- Insulates one stator tooth of a 200 V motor and carries its coil: 48 turns of wire, 0.6 mm over the enamel.
- Radii count from the motor's axis along the tooth's middle, lengths from the ends of the 50 mm stack.
- Tooth: 3.6 mm wide. Its shoe has a shoulder at radius 16, and the yoke closes in at radius 25. The bobbin slides on from outside. Twelve teeth, 30° apart, each carry one.
- Two 1 mm terminal pins at the rear, radius 15.85, 2 mm either side of the tooth's middle.
- A connection board rests 5 mm beyond the stack's rear end.
- Two slot liners of 0.125 mm film, one along each side of the coil. Each passes between the cheeks' sides and the slot's middle, 0.02 mm short of it, and folds in behind the outer cheek, where it is stuck on, before the yoke.
- A spinning plate, 28 mm across, reaches 2 mm beyond the stack.
- Winding up to 130 °C; flame-retardant; about 2.5 mm of creepage at the shoe.
- 1.2 million a year.

Every tenth of a millimetre of wall costs copper, so the material must fill thin sections and stand 130 °C. PBT-GF30 V0, injection moulded, does both.

The tube and outer cheek are at most 0.8 mm thick. The inner cheek is 1 mm, which with the shoe's shoulder gives the creepage. Between the cheeks lie 6.95 mm, enough for 11 turns of 0.6 = 6.6 mm. Cheek sides stop at least 0.16 mm short of the slot's middle plane, measured across the tooth.

The window is 3.7 x 50.9 at its narrow end and widens by 0.5° a side for its slide. Its corners are R0.4, half a wall. The outer cheek reaches 5 mm beyond the stack and carries the board.

At the rear, a 3 mm high block on the inner cheek takes the pins in 0.99 mm holes, 2.2 deep. Its face lies at radius 14.7, 0.7 mm clear of the spinning plate. A groove 1 wide and 0.6 deep leads the wire's start down to the first layer.

The model, in build123d:

```python
"""Bobbin. Stands on the tooth along +x, about the middle of the stack."""

from math import radians, tan
from build123d import *

STACK = 50
TEETH = 12
TOOTH_W = 3.6  # 1.5 T, and 1.8 at peak current
SHOE_X = 16  # shoulder of a tooth's shoe
YOKE_X = 25  # flat that a tooth stands on
BOBBIN_WALL = 0.8  # of its tube and outer cheek, at their thickest
INNER_CHEEK = 1  # with the shoe's shoulder, 2.5 of creepage
BOBBIN_PLAY = 0.05
BOBBIN_R = 0.4  # half a wall: in the corners of its window, and where its tube meets the cheeks
STACK_PLAY = 0.45  # at each end of a bobbin's window; its round corners leave the tooth 0.2 of it
BOBBIN_END = 5  # its outer cheek beyond the stack; the connection board lies on it
CHEEK_X = YOKE_X - 0.25  # back of the outer cheek
COIL_X = (SHOE_X + INNER_CHEEK, CHEEK_X - BOBBIN_WALL)
SLOT_GAP = 0.16  # from a bobbin or coil to the middle of the slot
TERMINAL_BLOCK = (14.7, 6.6, 0.7, 3.7)  # on the inner cheek: its inner face and width, and how far its foot and top lie beyond the stack
TERMINAL = (15.85, 2)  # place of a bobbin's pins: the start at -y, the finish at +y
TERMINAL_PIN = (1, 6)
TERMINAL_DEPTH = 2.2
TERMINAL_GRIP = 0.01  # on the shank; its knurl, which cuts into the hole's wall, isn't drawn
WIRE_SLOT = (1, 0.6)  # width and depth of the groove that leads the start down to the first layer


def slope(degrees):
    return tan(radians(degrees))


def slot_half(x):
    """From a tooth's centre line to the middle of the slot, x from the axis."""
    return x * slope(180 / TEETH)


def round_tooth(x, build):
    """An outline that lies that far outside the bobbin's window, x from the axis."""
    with BuildSketch(Plane.YZ.offset(x)) as outline:
        Rectangle(TOOTH_W + 2 * (BOBBIN_PLAY + build), STACK + 2 * (STACK_PLAY + build))
        fillet(outline.vertices(), BOBBIN_R + build)
    return outline.sketch


def bobbin_window():
    """The opening that a bobbin has for its tooth."""
    with BuildPart() as window:
        extrude(round_tooth(SHOE_X, 0), amount=YOKE_X - SHOE_X, taper=-0.5)
    return window.part


def terminal_holes():
    """What a bobbin's rear end has for its two pins and for the start of its wire."""
    top, (wide, deep) = STACK / 2 + TERMINAL_BLOCK[3], WIRE_SLOT
    with BuildPart() as holes:
        with BuildSketch(Plane.XY.offset(top)):
            with Locations((TERMINAL[0], 0)), GridLocations(0, 2 * TERMINAL[1], 1, 2):
                Circle((TERMINAL_PIN[0] - TERMINAL_GRIP) / 2)
        extrude(amount=-TERMINAL_DEPTH)
        with BuildSketch(Plane.XY.offset(top)):
            with Locations((COIL_X[0], 0)):
                Rectangle(2 * deep, wide)
        extrude(amount=STACK_PLAY + BOBBIN_WALL - TERMINAL_BLOCK[3], taper=1)
    return holes.part


lean, (inner, outer), (face, width, foot, top) = 0.05, COIL_X, TERMINAL_BLOCK
with BuildPart() as bobbin:
    for near, far, widest, beyond in ((SHOE_X, inner, inner - lean, top), (outer, CHEEK_X, outer + lean, BOBBIN_END)):  # the two cheeks
        half = [(near + lean, slot_half(near + lean) - SLOT_GAP), (far - lean, slot_half(widest) - SLOT_GAP)]
        with BuildSketch():
            Polygon((near, 0), *[(x, -y) for x, y in half], (far, 0), *half[::-1], align=None)
        extrude(amount=STACK / 2 + beyond, both=True)
        fillet([edge for edge in bobbin.edges(Select.LAST) if edge.length < 2], beyond / 5)
    extrude(round_tooth(inner - 2 * lean, BOBBIN_WALL), amount=outer - inner + 4 * lean)
    fillet(bobbin.edges(Select.NEW), BOBBIN_R)
    with BuildSketch(Plane.XY.offset(STACK / 2 + foot)):  # block for the pins
        Polygon((face, 0), (face + lean, -width / 2), (inner - 2 * lean, -width / 2), (inner - 2 * lean, width / 2), (face + lean, width / 2), align=None)
    extrude(amount=top - foot)
    add(bobbin_window(), mode=Mode.SUBTRACT)
    add(terminal_holes(), mode=Mode.SUBTRACT)

result = bobbin.part
```
